On a treatment robot, a 21 mm corrugated hose with power and signal leads runs outside the arm. At the elbow it must be guided but free to slide lengthwise, because the next joint draws hose back and forth as it rolls. Design one half of a two-part guide; the other half will be made to suit yours.

The guide sits on a painted round column of 88 mm diameter. With the column's axis as datum, the hose runs parallel to it, 63.4 mm away. The halves part in the plane through both axes. The guide should also hide a row of flush screws round the column, whose heads are 9 mm across. It must not turn under a sideways tug on the hose, and it must come off with the hose in place. It is wiped with disinfectant. 150 a year.

Gripping the column and letting the hose run are opposite jobs, so each gets its own bore. I print the half in PA12, which slides well and needs no paint.

The band is 20 mm wide, enough to hide the screw heads, and 3.35 mm thick. Its bore has 0.15 mm of play on the column. The half stops 1 mm short of the parting plane, so the screws close the band onto the paint before the halves meet.

The eye is about 25 mm at its waist and flares to 28 mm at both ends, to ease the hose out as it bends away. The flare alone isn't enough: it slopes 11°, but the hose has room to lean 17°, so its ribs would bear on sharp rims and could catch as it is drawn in. Both rims, where the wall is 1.5 mm, are therefore rounded by 1 mm, which leaves 0.7 mm of flat end face round each mouth. The other half needs the same rounds.

Two 2.9 mm tapping screws cross the parting. One is between column and hose, close to where a tug acts, with at least 1.6 mm of wall beside its shank; the other is in a small lug opposite. Their heads sit in pockets on 4 mm of material.

The part in FreeCAD (millimetres):

```python
"""Elbow clamp top: the half toward +x. The column's axis is z, with z = 0 at the elbow's pivot and the row of screws at z = 84; the hose is toward -y."""

import math
import FreeCAD as App
import Part
from FreeCAD import Vector

ROLL_SCREWS_AT = 84
HOSE, CLAMP_WALL, CLAMP_GAP = 21, 3.5, 2
CLAMP_PLAY, CLAMP_LUG = 0.15, 8

outside = 88
width, half, eye, flare = 20, outside / 2, HOSE + 3, 2
x, y = 0, -(half + 7.4 + eye / 2)  # the hose's axis
z0, z1 = ROLL_SCREWS_AT - width / 2, ROLL_SCREWS_AT + width / 2

# one between link and hose, one in the lug opposite
clamp_screws = [-(half + 3.8), half + 4.3]


def clamp_ring(grown, over=0):
    """The link at a clamp, grown on all sides."""
    return Part.makeCylinder(half + grown, width + 2 * over, Vector(0, 0, z0 - over))


def holes(d, start, end):
    """Cylinders along x at the clamp's screws."""
    return [Part.makeCylinder(d / 2, end - start, Vector(start, v, ROLL_SCREWS_AT), Vector(1, 0, 0)) for v in clamp_screws]


ring = clamp_ring(CLAMP_WALL)
hose_ring = Part.makeCylinder(eye / 2 + CLAMP_WALL, width, Vector(x, y, z0))
bridge = Part.makeBox(2 * CLAMP_LUG, -(half - 6) - y, width, Vector(x - CLAMP_LUG, y, z0))
lug = Part.makeBox(2 * CLAMP_LUG, 14, 11, Vector(x - CLAMP_LUG, half + 1.5 - 7, ROLL_SCREWS_AT - 5.5))
lug = lug.makeFillet(4, [e for e in lug.Edges if e.BoundBox.XLength > 2 * CLAMP_LUG - 0.01])
part = ring.multiFuse([hose_ring, bridge, lug]).removeSplitter()
part = part.cut(clamp_ring(CLAMP_PLAY, 1))

# the hose's eye, flared to both ends with a round throat
slope = math.atan(flare / (width / 2))
reach = width * math.tan(slope)
throat_r, throat_z = x + eye / 2 + reach * math.sin(slope), reach * math.cos(slope)
low = Vector(throat_r, y, ROLL_SCREWS_AT - throat_z)
middle = Vector(x + eye / 2 + width / math.cos(slope) - width, y, ROLL_SCREWS_AT)
high = Vector(throat_r, y, ROLL_SCREWS_AT + throat_z)
profile = Part.Wire([
    Part.makePolygon([Vector(x, y, z0), Vector(x + eye / 2 + flare, y, z0), low]).Edges[0],
    Part.LineSegment(Vector(x + eye / 2 + flare, y, z0), low).toShape(),
    Part.Arc(low, middle, high).toShape(),
    Part.LineSegment(high, Vector(x + eye / 2 + flare, y, z1)).toShape(),
    Part.LineSegment(Vector(x + eye / 2 + flare, y, z1), Vector(x, y, z1)).toShape(),
    Part.LineSegment(Vector(x, y, z1), Vector(x, y, z0)).toShape(),
])
part = part.cut(Part.Face(profile).revolve(Vector(x, y, 0), Vector(0, 0, 1), 360)).removeSplitter()
rims = [e for e in part.Edges if isinstance(e.Curve, Part.Circle) and abs(e.Curve.Radius - eye / 2 - flare) < 0.01]
part = part.makeFillet(1, rims)  # the hose can lean more than the flare slopes, and its ribs must not catch here

part = part.common(Part.makeBox(100, 200, width + 20, Vector(x + CLAMP_GAP / 2, -100, z0 - 10)))
part = part.cut(holes(3.2, x - 12, x + 12))
part = part.cut(holes(6.2, x + 5, x + 30))

result = part.removeSplitter()
Part.show(result)
```
